- Carries three service-cable lugs and two live buses off the earthed steel back of a 400 A outdoor cabinet.
- Datum: middle of lug A's studs; x right, z up; heights from the back.
- Lugs, 50 mm wide: A (0, 0), B (90, -95), N (180, -190). Each foot lies 45 mm high, 30 to 88 mm above its studs, with 9 mm holes at x ±15.5, z +43.
- Buses, 40 x 5 mm, undersides 20 mm high: A at z 0, 9 mm holes at x -166.5 and -41; B at z -95, holes at -41 and 49.
- Between x -72.5 and -36 it passes a wall's opening, z -215 to 47.
- A 220 kA peak parts the buses with 102 kN/m x 0.107 m = 11 kN, and pulls each lug sideways with 8 kN.
- Lugs A and B must not fit upside down. Their studs stand 25 mm above the bus; the lug is 10 mm thick there.
- 3,000 a year.

Separate insulators would pass every short-circuit force into the thin back. One base keeps the forces that part buses and lugs within itself. I press it from SMC, a glass-reinforced thermoset that insulates and stays rigid beside warm bars.

Ten blind brass M8 inserts are moulded in: two under each lug and two under each bus. They are live, so at least 4 mm of SMC closes them off below.

The buses lie in grooves 41 mm wide and 5 mm deep, whose sides take the 11 kN. Each lug sits between two cheeks 5 mm high. If one takes the whole 8 kN over its 50 x 5.5 mm foot, the shear is 29 MPa. Pushed at half its height, the cheek also bends at its root: 8 kN x 2.5 mm / 252 mm³ = 79 MPa, which governs. SMC bears about 150 MPa in bending, so it holds.

The deck is hollow, with 6 mm walls and ribs under a 5 mm top. Nine ears, 10 mm thick, take M6 studs from the back.

Below the studs of A and B stands a 16 mm key. A lug turned upside down lands on it: 16 + 10 mm is more than the 25 mm of stud, so no nut will start.

The part in CadQuery (millimetres):

```python
"""Lug base. X and Y run as the brief's x and z, but start from the cabinet's lower left corner: the middle of lug A's studs lies at X 477, Y 530. Z is the height from the back. All three lugs are bolted on it between cheeks, and both cross buses lie in its grooves, so that the force that parts them in a short circuit stays within it."""

import math
import cadquery as cq

SIDES = (-1, 1)
PLAY = 0.5  # on each side of a bus or a lug; also the radius in the grooves' corners
SEAM_LEFT = 210
SEAM_RIGHT = 411
METER_X = (SEAM_LEFT + SEAM_RIGHT) / 2
DRAFT = 1
RIB_DRAFT = 0.5
CELL_R = 1
BUS_W = 40
BUS_T = 5
BUS_STAND = 20
BUS_HOLE = 7
BUS_N_Z, BUS_PITCH = 340, 95  # 370 or more from each lug to cap and floor; UL 67 asks 356 for 750 kcmil in lay-in lugs
BUS_B_Z, BUS_A_Z = BUS_N_Z + BUS_PITCH, BUS_N_Z + 2 * BUS_PITCH
LUG_A_X, LUG_B_X, LUG_N_X = 477, 567, 657
LINE_LUG_AT = [(LUG_A_X, BUS_A_Z), (LUG_B_X, BUS_B_Z), (LUG_N_X, BUS_N_Z)]
PHASE_LUG_AT = LINE_LUG_AT[:2]
SADDLE_X, BUS_SCREW_BACK = METER_X, 41  # under bus A's left screw; from a lug to the screw beside it
BUS_SCREW_AT = [(SADDLE_X, BUS_A_Z), *[(x - BUS_SCREW_BACK, z) for x, z in ((LUG_A_X, BUS_A_Z), (LUG_A_X, BUS_B_Z), (LUG_B_X, BUS_B_Z))]]
LINE_LUG_W = 50
LINE_LUG_L = 100
LINE_LUG_TOE = 12
LINE_LUG_STEP = 20
LINE_LUG_FAR = LINE_LUG_L - LINE_LUG_TOE
LINE_LUG_BOLTS = [(i * 15.5, 43) for i in SIDES]
DECK_HALF, DECK_H, DECK_T, DECK_WALL, DECK_CHEEK = 32, BUS_STAND + BUS_T + LINE_LUG_STEP, 5, 6, 5
DECK_R, DECK_NOOK_R, DECK_CELL_R, DECK_BOSS = 3, 11, 1.5, 22
SEAT_START, SEAT_TOP, SEAT_RIB_PITCH, SADDLE_ARM = (397, 412), 44, 15, 8
DECK_EAR, DECK_EAR_T, DECK_EAR_OUT = 24, 10, 10
KEY_AT, KEY_D, KEY_H, KEY_LEDGE = (24, -52), 11, 16, 15  # from the middle of a phase lug's studs
INSERT_D = 12
INSERT_L = 16
INSERT_BOSS = 24


def outline(points, inset=0):
    """A closed polygon, drawn in by the inset with its corners kept sharp."""
    wire = cq.Wire.makePolygon(points, close=True)
    return wire.offset2D(-inset, "intersection")[0] if inset else wire


def tapered(sketch, z0, z1, draft=DRAFT, r=0):
    """A moulded boss, or the room of a pocket: it narrows from z0 to z1, where its edge is rounded."""
    form = cq.Workplane(origin=(0, 0, z0)).placeSketch(sketch).extrude(z1 - z0, taper=draft)
    return form.faces(">Z").edges().fillet(r) if r else form


def deck_outline(inset=0):
    """The lug base's deck: a step under each lug, and the slant that joins them."""
    corners = [(LUG_A_X + i * DECK_HALF, BUS_A_Z + LINE_LUG_FAR) for i in SIDES] + [(LUG_N_X + DECK_HALF, BUS_N_Z + v) for v in (LINE_LUG_FAR, DECK_HALF)]
    for x, z in reversed(PHASE_LUG_AT):
        corners += [(x + u, z + v) for u, v in ((KEY_LEDGE, DECK_HALF - BUS_PITCH), (KEY_LEDGE, KEY_LEDGE - 2 * DECK_HALF), (DECK_HALF, -DECK_HALF), (DECK_HALF, DECK_HALF))]
    corners.append((LUG_A_X - DECK_HALF, BUS_A_Z + DECK_HALF))
    return outline(corners[::-1], inset)


def under_lugs(u, v):
    """One spot at each line lug, from the middle of the studs."""
    return [(x + u, z + v) for x, z in LINE_LUG_AT]


def seat_outline(inset=0):
    """The lug base's low part, under cross buses A and B."""
    end = INSERT_BOSS / 2 - BUS_SCREW_BACK
    start_a, start_b = SEAT_START
    return outline([
        (start_a, BUS_A_Z - DECK_HALF),
        (start_b, BUS_A_Z - DECK_HALF),
        (start_b, BUS_B_Z - DECK_HALF),
        (LUG_B_X + end, BUS_B_Z - DECK_HALF),
        (LUG_B_X + end, BUS_B_Z + SEAT_TOP),
        (LUG_A_X + end, BUS_B_Z + SEAT_TOP),
        (LUG_A_X + end, BUS_A_Z + SEAT_TOP),
        (start_a, BUS_A_Z + SEAT_TOP),
    ], inset)


def lug_base_hollows():
    """All that is open to the sole. Two ribs run across the deck at each lug's inserts; under the seats, ribs run from bus to bus."""
    inner, far, roof = DECK_HALF - DECK_WALL, LINE_LUG_FAR - DECK_WALL, DECK_H - DECK_T
    second = 2 * LINE_LUG_BOLTS[0][1] - DECK_HALF - DECK_WALL
    cells = cq.Sketch().face(deck_outline(DECK_WALL))
    for v in (DECK_HALF, second, far):
        cells = cells.push(under_lugs(0, v + DECK_WALL / 2)).rect(2 * BUS_PITCH, DECK_WALL, mode="s")
    for u in (-DECK_HALF, DECK_HALF):
        cells = cells.push(under_lugs(u + DECK_WALL / 2, (DECK_HALF + LINE_LUG_FAR) / 2)).rect(DECK_WALL, LINE_LUG_FAR - DECK_HALF, mode="s")
    cells = cells.push(LUG_BOLT_AT).rect(DECK_BOSS, INSERT_D, mode="s")
    cells = cells.reset().clean().vertices().fillet(DECK_CELL_R).reset()
    slots = (
        cq.Sketch()
        .face(seat_outline(DECK_WALL))
        .push([(SADDLE_X, BUS_A_Z)])
        .rect(INSERT_BOSS - 2 * DECK_WALL, 2 * inner)
        .push([(x + DECK_WALL / 2, BUS_A_Z) for x in range(SEAT_START[0], LUG_B_X, SEAT_RIB_PITCH)])
        .rect(DECK_WALL, 3 * BUS_PITCH, mode="s")
        .reset()
        .face(deck_outline(), mode="s")
        .push(BUS_SCREW_AT)
        .circle(INSERT_BOSS / 2, mode="s")
        .reset()
        .clean()
        .vertices()
        .fillet(DECK_CELL_R)
        .reset()
    )
    bores = cq.Sketch().push(LUG_BOLT_AT).circle(INSERT_D / 2).reset()
    return [tapered(cell, 0, depth, RIB_DRAFT, CELL_R) for cell, depth in ((cells, roof), (bores, roof - INSERT_L), (slots, BUS_STAND - DECK_WALL))]


LUG_BOLT_AT = [(x + u, z + v) for x, z in LINE_LUG_AT for u, v in LINE_LUG_BOLTS]
DECK_EARS = [cq.Location((x, z, 0), (0, 0, 1), way) * cq.Location((DECK_EAR_OUT, 0, 0)) for (x, z), way in (
    *[((SADDLE_X, BUS_A_Z + j * DECK_HALF), j * 90) for j in SIDES],
    *[((x, z - DECK_HALF), -90) for x, z in BUS_SCREW_AT if z == BUS_B_Z],
    *[(((x0 + x1) / 2 + DECK_HALF, (z0 + z1) / 2 + LINE_LUG_FAR), 45) for (x0, z0), (x1, z1) in zip(LINE_LUG_AT, LINE_LUG_AT[1:])],
    ((LUG_A_X + DECK_HALF - DECK_EAR / 2, BUS_A_Z + LINE_LUG_FAR), 90),
    ((LUG_N_X + DECK_HALF, BUS_N_Z + LINE_LUG_FAR - DECK_EAR / 2), 0), ((LUG_B_X + KEY_LEDGE, BUS_N_Z + DECK_HALF + DECK_EAR / 2), 180))]
DECK_STUD_AT = [ear.toTuple()[0][:2] for ear in DECK_EARS]

nook_a, nook_b = [cq.selectors.NearestToPointSelector((x + DECK_HALF, z + DECK_HALF, 0)) for x, z in PHASE_LUG_AT]
nooks = nook_a + nook_b
deck = (
    cq.Sketch()
    .face(deck_outline())
    .vertices(-nooks)
    .fillet(DECK_R)
    .reset()
    .vertices(nooks)
    .fillet(DECK_NOOK_R)
    .reset()
)
seats = (
    cq.Sketch()
    .face(seat_outline())
    .push([(SADDLE_X, BUS_A_Z)])
    .rect(INSERT_BOSS, 2 * DECK_HALF)
    .push([((SADDLE_X + SEAT_START[0]) / 2, BUS_A_Z)])
    .rect(SEAT_START[0] - SADDLE_X, SADDLE_ARM)
    .reset()
    .clean()
    .vertices()
    .fillet(DECK_R)
    .reset()
)
groove_top = BUS_W / 2 + PLAY
groove_floor = groove_top - BUS_T * math.tan(math.radians(DRAFT))
groove = (
    cq.Workplane("YZ")
    .polyline([
        (-groove_floor, BUS_STAND),
        (groove_floor, BUS_STAND),
        (groove_top, BUS_STAND + BUS_T),
        (-groove_top, BUS_STAND + BUS_T),
    ])
    .close()
    .extrude(LUG_B_X)
    .edges("|X and <Z")
    .fillet(PLAY)
)
ear = (
    cq.Workplane()
    .moveTo(0, -DECK_EAR / 2)
    .threePointArc((DECK_EAR / 2, 0), (0, DECK_EAR / 2))
    .lineTo(-DECK_EAR, DECK_EAR / 2)
    .lineTo(-DECK_EAR, -DECK_EAR / 2)
    .close()
    .extrude(DECK_EAR_T, taper=DRAFT)
    .faces(">Z")
    .edges()
    .fillet(CELL_R)
)

base = tapered(seats, 0, BUS_STAND + BUS_T)
for x, z in PHASE_LUG_AT:
    base = base.cut(groove.translate((0, z, 0)))
base = base.union(tapered(deck, 0, DECK_H))
for place in DECK_EARS:
    base = base.union(cq.Workplane(obj=ear.val().moved(place)))

cheek_in, cheek_out = LINE_LUG_W / 2 + PLAY, DECK_HALF - CELL_R
for i in SIDES:
    cheeks = (
        cq.Sketch()
        .push(under_lugs(i * (cheek_in + cheek_out) / 2, (DECK_HALF + LINE_LUG_FAR) / 2))
        .rect(cheek_out - cheek_in, LINE_LUG_FAR - DECK_HALF - 2 * DECK_R)
        .reset()
        .vertices()
        .fillet(DECK_CELL_R)
        .reset()
    )
    base = base.union(tapered(cheeks, DECK_H, DECK_H + DECK_CHEEK, r=CELL_R))

keys = cq.Sketch().push([(x + KEY_AT[0], z + KEY_AT[1]) for x, z in PHASE_LUG_AT]).circle(KEY_D / 2).reset()
base = base.union(tapered(keys, DECK_H, DECK_H + KEY_H, r=CELL_R))  # keys: a phase lug that is turned round lands on one, and leaves its nuts no thread

for hollow in lug_base_hollows():
    base = base.cut(hollow)
for spots, top in ((BUS_SCREW_AT, BUS_STAND), (LUG_BOLT_AT, DECK_H)):
    base = base.cut(cq.Workplane(origin=(0, 0, top)).pushPoints(spots).circle(INSERT_D / 2).extrude(-INSERT_L))
base = base.cut(cq.Workplane().pushPoints(DECK_STUD_AT).circle(BUS_HOLE / 2).extrude(DECK_EAR_T))

result = base
```
